A thumb switches a toy quadcopter on and off through this piece, which stands on the 1.6 mm plunger of a 3 N switch; take the top of the released plunger as z = 0, from which it bottoms after 0.35 mm. The switch is soldered to an FR4 board, 0.8 mm thick and 30 mm wide, which is held by two pairs of screws: one pair 6.2 mm ahead of the switch and 18.6 mm apart, the other 19.1 mm behind it. The piece rises through a 5.5 mm hole in a panel whose underside is at z = 5.68 and whose top is at z = 6.74, and below the panel the body offers a pocket of 6.9 x 2.7 mm with its floor at z = 3.63 and a 5.5 mm guide hole through that floor. It must not fall out, hold the switch down or pass a careless 30 N press wholly to the switch; it should look bright and show an on/off sign, and we need 200,000 a year.

The piece must float freely, yet be caught both ways. It is injection moulded in ABS, which plates bright.

A 5.2 mm cap runs in the 5.5 mm holes and stands 7.4 mm tall, 0.66 mm above the panel. It is hollow, with a wall of about 1 mm round a 1.6 mm stem that meets the plunger.

Two ears, 2.4 mm wide and 1.2 mm thick, lie in the pocket. Their tops are 0.3 mm under the panel, so tolerances can't hold the switch down. Their undersides are 0.55 mm above the floor: 0.35 mm for the switch, and 0.2 mm so that the floor never stops it short of its click. The floor therefore helps only once the switch has bottomed and the board has bent 0.2 mm. With the board resting freely on its screws, at 22,000 MPa, 30 N bends it 30 x 6.2² x 19.1² / (3 x 22,000 x 1.28 x 25.3) = 0.20 mm between the pairs. A 15 mm strip across the front pair, which carries 22.6 N, sags 22.6 x 18.6³ / (48 x 22,000 x 0.64) = 0.22 mm, or 0.16 mm at the switch. So the switch bears about 30 x 0.2 / 0.36 = 17 N before the floor takes a share. Screws that clamp the board stiffly cut the bend to 30 x 6.2³ x 19.1³ / (3 x 22,000 x 1.28 x 25.3³) = 0.04 mm between the pairs and about 0.05 mm from the strip. The ears then never reach the floor, the switch bears all 30 N, and the need is missed. So press the first samples to 30 N and measure the board's bend at the switch. If it stays under 0.2 mm, thicken the ears by 0.15 mm from below, which leaves 0.05 mm beyond the switch's 0.35 mm, and check that every switch still clicks. If the floor took all of a 30 N press, the ears would see 30 / (2 x 2.4 x 1.2) = 5 MPa in shear.

One ear is 0.35 mm shorter, and the gate sits on its end, where the stub clears the pocket. The sign is sunk 0.15 mm.

The model, in CadQuery:

```python
"""Button. Its stem stands on z = 0, on the switch."""

import math
import cadquery as cq

WALL = 1
SPINE_Y, SPINE_Z = -10.5, 23.8  # the highest point of the quadcopter's back; all heights named _Z or _TOP are over the floor that it stands on
SPINE_R, SPINE_NOSE_R = 64, 48  # behind it, where the panel follows it, and ahead of it
PANEL_PROUD = 0.7
BUTTON_Y, BUTTON_TOP, BUTTON_D = -7.8, 25.1, 5.2
BUTTON_STEM_D, BUTTON_SKIRT_Z = 1.6, 20.6
EAR_SPAN, EAR_W, EAR_T = 6.6, 2.4, 1.2  # two ears, caught between the panel and a pocket of the shell
GATE_ROOM = 0.35  # one ear is so much shorter, and the stub of the gate on its end clears the pocket
BUTTON_LIFT = 0.3  # free play, so that no tolerance holds the switch down
SYMBOL_D, SYMBOL_LINE, SYMBOL_DEPTH = 3.4, 0.5, 0.15
BOARD_Z, BOARD_T = 15, 0.8
BOARD_TOP = BOARD_Z + BOARD_T
SWITCH_H = 1.9


def spine_height(y):
    radius = SPINE_R if y > SPINE_Y else SPINE_NOSE_R
    return SPINE_Z - radius + math.sqrt(radius ** 2 - (y - SPINE_Y) ** 2)


EAR_TOP = spine_height(BUTTON_Y + EAR_W / 2) + PANEL_PROUD - WALL - BUTTON_LIFT

top, ears, skirt = (z - BOARD_TOP - SWITCH_H for z in (BUTTON_TOP, EAR_TOP, BUTTON_SKIRT_Z))
outer, stem = BUTTON_D / 2, BUTTON_STEM_D / 2

section = (
    cq.Sketch()
    .polygon([(0, 0), (stem - 0.1, 0), (stem, top - WALL - 0.1), (outer - WALL + 0.05, top - WALL - 0.1), (outer - WALL + 0.1, skirt), (outer - 0.2, skirt),
              (outer, skirt + 0.3), (outer + 0.03, ears - EAR_T / 2), (outer - 0.03, top), (0, top), (0, 0)])
    .vertices(">>Y[-2]")
    .fillet(0.3)
    .reset()
    .vertices(cq.selectors.NearestToPointSelector((outer - 0.03, top, 0)))
    .fillet(0.55)
    .reset()
)
button = cq.Workplane("XZ").placeSketch(section).revolve(360, (0, 0, 0), (0, 1, 0))

ear_pair = (
    cq.Workplane("XY", origin=(-GATE_ROOM / 2, 0, ears - EAR_T))
    .rect(EAR_SPAN - GATE_ROOM, EAR_W)
    .extrude(EAR_T)
    .edges("|Z")
    .fillet(0.3)
    .cut(cq.Workplane("XY", origin=(0, 0, ears - EAR_T)).circle(outer - WALL / 2).extrude(EAR_T))
)

# the moulded on/off sign
face = cq.Workplane("XY", origin=(0, 0, top))
symbol = (
    face.circle(SYMBOL_D / 2)
    .circle(SYMBOL_D / 2 - SYMBOL_LINE)
    .extrude(-SYMBOL_DEPTH)
    .cut(face.pushPoints([(0, -SYMBOL_D / 2)]).rect(3 * SYMBOL_LINE, SYMBOL_D).extrude(-SYMBOL_DEPTH))
    .union(face.pushPoints([(0, -SYMBOL_D / 4)]).slot2D(SYMBOL_D / 2 + 0.3, SYMBOL_LINE, 90).extrude(-SYMBOL_DEPTH))
)

result = button.union(ear_pair).cut(symbol)
```
